We need the cover over a welding carriage's electrics; a fitter must lift it straight up while a cross arm stays in place. Datum: x centre line, y body front, z floor underside.

- Floor flanges: outside ±98.5, M4 at y 45, 265, 350, z 20. At y 305 a tongue 28 wide rises from each to z 76.
- Front panel rises at 45 degrees from z 60 at y 0 to z 148.5; side screws M4 at y 46.3, z 91.5. Rear plate ends at y 360, M4 at y 350, z 110.
- Arm: 10 thick, y 305, z 77 to 127, through both sides. Its guide's top is at z 148.5, with threads for a fixing screw, M8 at (50, 305), and for the arm's lock screw, M6 at (-50, 305).
- Clutch knob, left: 14 mm, y 112, z 7.
- Lifting handle on top: M6 at (0, 153) and (0, 285), 200 N. Under the top a steel bar, 160 across, 20 wide and 8 thick, spreads the pull at y 153.
- Right wall: 2.2 kg weight, M5 at y 113 and 223, z 62 and 112; earth stud M4 at y 190, z 75.
- Test switch, 12 mm: (55, 130) on top.

Spatter lands on it daily. 300 a year.

Lifting straight up decides the shape: nothing may close below the arm. Each side wall has a slot 13 mm wide, open at the bottom and ending at z 128, and a notch clears the clutch knob in the same way. The floor's tongues stand behind the slots and close them below the arm to fingers and spatter.

The hood is one sheet of 1.5 mm steel, laser cut and folded over the body, 200 mm wide and 150 mm high. A 15 mm shoulder on each side stiffens the long top edge and needs only straight bends. The ends stay open, because panel and rear plate fill them. The front edge follows the 45 degree panel and stands 1.5 mm proud of it.

Ten M4 screws in the sides and the M8 screw into the arm guide share the lift. The wall behind the slot is joined to the rest only through the top, so it has its own screws at y 350. Clinch nuts in the right wall take the weight's M5 screws. Yellow powder coat protects the sheet. It insulates, so the earth stud's seat on the inside is masked and stays bare.

The model, in build123d:

```python
"""Hood."""

import math
from build123d import *

CLEAR = {3: 3.4, 4: 4.5, 5: 5.5, 6: 6.6, 8: 9}
CLINCH = {4: (5.4, 7.9), 5: (6.4, 8.7)}  # clinch nuts: shank, body
LEAD_IN = 0.5
RAIL_LEG = 20
RAIL_WALL = 3
RIDGE = (RAIL_LEG + RAIL_WALL) / math.sqrt(2)
DECK = RIDGE + 28
BODY_W, BODY_L, BODY_H, SHOULDER, KNEE = 200, 360, 150, 15, 60
SHEET = 1.5
HOOD_LIP = 1.5
CEILING = BODY_H - SHEET
CHEEK_HOLE = (55, 10.5)
CHEEK_SCREW = ((CHEEK_HOLE[0] + CHEEK_HOLE[1]) / math.sqrt(2), KNEE + (CHEEK_HOLE[0] - CHEEK_HOLE[1]) / math.sqrt(2))
TOP_TOGGLE_AT = (55, 130)
HANDLE_Y = 219
HANDLE_PITCH = 132
HANDLE_HOLES = [(0, HANDLE_Y + s * HANDLE_PITCH / 2) for s in (-1, 1)]
HOOD_SCREWS = [(y, 20) for y in (45, 265, BODY_L - 10)]  # under the counterweight
REAR_SCREW = (BODY_L - 10, 110)
ARM_SLOT = 13
WEIGHT_Y = 168
WEIGHT_Z = 40
WEIGHT_HOLES = [(y, z) for y in (-55, 55) for z in (22, 72)]
HOOD_EARTH_AT = (190, 75)
AXLE_Y = 66
TREAD_D = 70
AXLE_Z = RIDGE + TREAD_D / 2
CLUTCH_Y = 46
CLUTCH_KNOB = (14, 41)
ARM_Y = 305
ARM_Z = 102
ARM_H = 50
LOCK_X = 50
HIGH = (Align.CENTER, Align.CENTER, Align.MAX)
X, Y, Z = Vector(1, 0, 0), Vector(0, 1, 0), Vector(0, 0, 1)


def sin(degrees):
    return math.sin(math.radians(degrees))


def tan(degrees):
    return math.tan(math.radians(degrees))


def frame(point, z_dir=Z, x_dir=None):
    return Plane(point, x_dir or (Y if abs(Vector(z_dir).X) > 0.9 else X), z_dir).location


def facing(z_dir, *points):
    """Places on a face that looks along z_dir."""
    return Locations(*[frame(p, z_dir) for p in points])


def span(x0, x1, y0, y1, radius=0, mode=Mode.ADD):
    with Locations(((x0 + x1) / 2, (y0 + y1) / 2)):
        if radius:
            RectangleRounded(abs(x1 - x0), abs(y1 - y0), radius, mode=mode)
        else:
            Rectangle(abs(x1 - x0), abs(y1 - y0), mode=mode)


def block(xs, ys, zs, mode=Mode.ADD):
    with Locations((sum(xs) / 2, sum(ys) / 2, sum(zs) / 2)):
        Box(*(abs(b - a) for a, b in (xs, ys, zs)), mode=mode)


def bored(d, depth, lead=LEAD_IN):
    Cylinder(d / 2, depth, align=HIGH, mode=Mode.SUBTRACT)
    if lead:
        Cone(d / 2, d / 2 + lead, lead, align=HIGH, mode=Mode.SUBTRACT)


def bent(plane, corners, t):
    """The section of a sheet that lies to the right of a face through corners; inner radius t."""
    points = [Vector(p) for p in corners]
    inward = [(b - a).normalized().cross(Z) for a, b in zip(points, points[1:])]
    inner = [p + (m + n) * (t / (1 + m.dot(n))) for p, m, n in zip(points, inward[:1] + inward, inward + inward[-1:])]
    with BuildSketch(plane) as section:
        Polygon(*[(p.X, p.Y) for p in points + inner[::-1]], align=None)
        for face, back, m, n in zip(points[1:], inner[1:], inward, inward[1:]):
            for corner, radius in zip((face, back), (2 * t, t) if m.cross(n).Z < 0 else (t, 2 * t)):
                fillet(section.vertices().sort_by_distance(corner)[0], radius)
    return section.sketch


half, bend, lip = BODY_W / 2, 2 * SHEET * tan(22.5), HOOD_LIP / sin(45)
wall = BODY_H - SHOULDER - bend
wall_y, top_y, width = wall - KNEE - lip, CEILING - KNEE - lip, SHOULDER / sin(45)
with BuildPart() as hood:
    extrude(bent(Plane.XZ.offset(HOOD_LIP), [(-half, 0), (-half, BODY_H - SHOULDER), (-half + SHOULDER, BODY_H), (half - SHOULDER, BODY_H), (half, BODY_H - SHOULDER), (half, 0)], SHEET), BODY_L + HOOD_LIP, Y)
    with BuildSketch(Plane.YZ):  # the front edge follows the panel
        Polygon((-HOOD_LIP, KNEE + lip - HOOD_LIP), (wall_y, wall), (wall_y, BODY_H), (-HOOD_LIP, BODY_H), align=None)
    extrude(amount=half, both=True, mode=Mode.SUBTRACT)
    for side in (-1, 1):
        with BuildSketch(Plane((side * half, 0, BODY_H - SHOULDER), Y, (side, 0, 1))):
            Polygon((wall_y, side * bend), (top_y, side * (width - bend)), (top_y, side * (width + 5)), (wall_y, side * (width + 5)), align=None)
        extrude(amount=-3 * SHEET, mode=Mode.SUBTRACT)
    block((-half + SHOULDER + bend, half - SHOULDER - bend), (0, top_y), (CEILING, BODY_H), Mode.SUBTRACT)
    with BuildSketch(Plane.YZ):
        span(ARM_Y - ARM_SLOT / 2, ARM_Y + ARM_SLOT / 2, -2, ARM_Z + ARM_H / 2 + 1, 1)
    extrude(amount=half, both=True, mode=Mode.SUBTRACT)
    with BuildSketch(Plane.YZ):  # notch for the clutch knob
        with Locations((AXLE_Y + CLUTCH_Y, 0)):
            SlotCenterToCenter(2 * (AXLE_Z - DECK), CLUTCH_KNOB[0] + 2, 90)
    extrude(amount=-half, mode=Mode.SUBTRACT)
    for side in (-1, 1):
        with facing(X * side, *[(side * half, y, z) for y, z in (*HOOD_SCREWS, REAR_SCREW, CHEEK_SCREW)]):
            bored(CLEAR[4], SHEET, 0)
    with facing(X, *[(half, WEIGHT_Y + y, WEIGHT_Z + z) for y, z in WEIGHT_HOLES]):
        bored(CLINCH[5][0], SHEET, 0)
    with facing(X, (half, *HOOD_EARTH_AT)):
        bored(4, SHEET, 0)
    for d, places in ((CLEAR[6], HANDLE_HOLES), (12.2, [TOP_TOGGLE_AT]), (CLEAR[8], [(-LOCK_X, ARM_Y), (LOCK_X, ARM_Y)])):
        with facing(Z, *[(x, y, BODY_H) for x, y in places]):
            bored(d, SHEET, 0)

result = hood.part
```
